A swing arm's pivot on an outdoor robot ends in a recess in its block, and a cover is wanted there to keep out stones and mud and to stop the flanged bush from creeping out. With the block's face as datum, the recess is 37 mm in diameter and 2.6 mm deep, and the bush's 35 mm flange fills it up to 1.1 mm below the face. A 30 mm washer turns with the shaft and reaches 1.05 mm above the face, and on it sits a screw head 14 mm in diameter and 4.4 mm high that must stay in reach of a key; four M3 threads lie on a 45 mm circle, the block's end is rounded to 54 mm, no arm load reaches the cover, and 240 are needed a year.

Everything here is round, so the cap is turned from aluminium bar, 54 mm across to match the block, and only its four screw holes are drilled in a jig.

A spigot of 36.9 mm centres it in the recess. It reaches 0.9 mm in and stops 0.2 mm short of the bush's flange, so it blocks creep without pinching the bush.

Inside, a 32 mm room clears the turning washer by 1 mm all round and 0.45 mm above. The outer opening is 26 mm: wide enough for the screw head and its key, but 4 mm smaller than the washer, so dirt meets a narrow gap and no open bearing. It is a dirt gap, not a seal.

The cap is 3 mm thick, which takes the M3 countersinks of 1.7 mm and leaves the face flush.

CAD program (CadQuery, mm):

```python
"""Pivot cap."""

import cadquery as cq

CLEAR = {3: 3.4, 4: 4.5, 5: 5.5, 6: 6.6, 8: 9}
SINK = {3: 6.72}  # ISO 10642
EDGE = 0.5
ARM_BOSS_R = 27
BLOCK_RECESS_D = 37
CAP_T, CAP_SPIGOT, CAP_HOLE = 3, 0.9, 26
CAP_SCREW_R = 22.5
CAP_ROOM = (32, 1.5)  # over the thrust washer


def contour(z, steps, edge=EDGE, bore=False):
    """Points (r, z) of a turned face that starts at z; steps are (diameter, end). Its exposed corners are chamfered."""
    way, points = -1 if bore else 1, []
    for k, (d, end) in enumerate(steps):
        ends = []
        for other in (k - 1, k + 1):
            rise = way * (d - steps[other][0]) / 2 if 0 <= other < len(steps) else 9
            ends.append(min(edge, 0.4 * (end - z), rise if rise < 0.35 else 0.5 * rise) if rise > 0 and d else 0)
        a, b = ends
        lead_a, lead_b = [edge if 0 < size < 0.1 else size for size in ends]
        points += [(d / 2 - way * a, z), (d / 2, z + lead_a), (d / 2, end - lead_b), (d / 2 - way * b, end)]
        z = end
    return list(dict.fromkeys((round(r, 4), round(z, 4)) for r, z in points))


CAP_OUTSIDE = contour(-CAP_SPIGOT, [(BLOCK_RECESS_D - 0.1, 0), (2 * ARM_BOSS_R, CAP_T)], 0.3)
CAP_BORE = contour(-CAP_SPIGOT, [CAP_ROOM, (CAP_HOLE, CAP_T)], 0.3, bore=True)

cap = (
    cq.Workplane("XZ")
    .polyline(CAP_OUTSIDE + CAP_BORE[::-1])
    .close()
    .revolve(360, (0, 0, 0), (0, 1, 0))
    .faces(">Z")
    .workplane(origin=(0, 0, CAP_T))
    .polarArray(CAP_SCREW_R, 0, 360, 4)
    .cskHole(CLEAR[3], SINK[3], 90)
)

result = cap
```
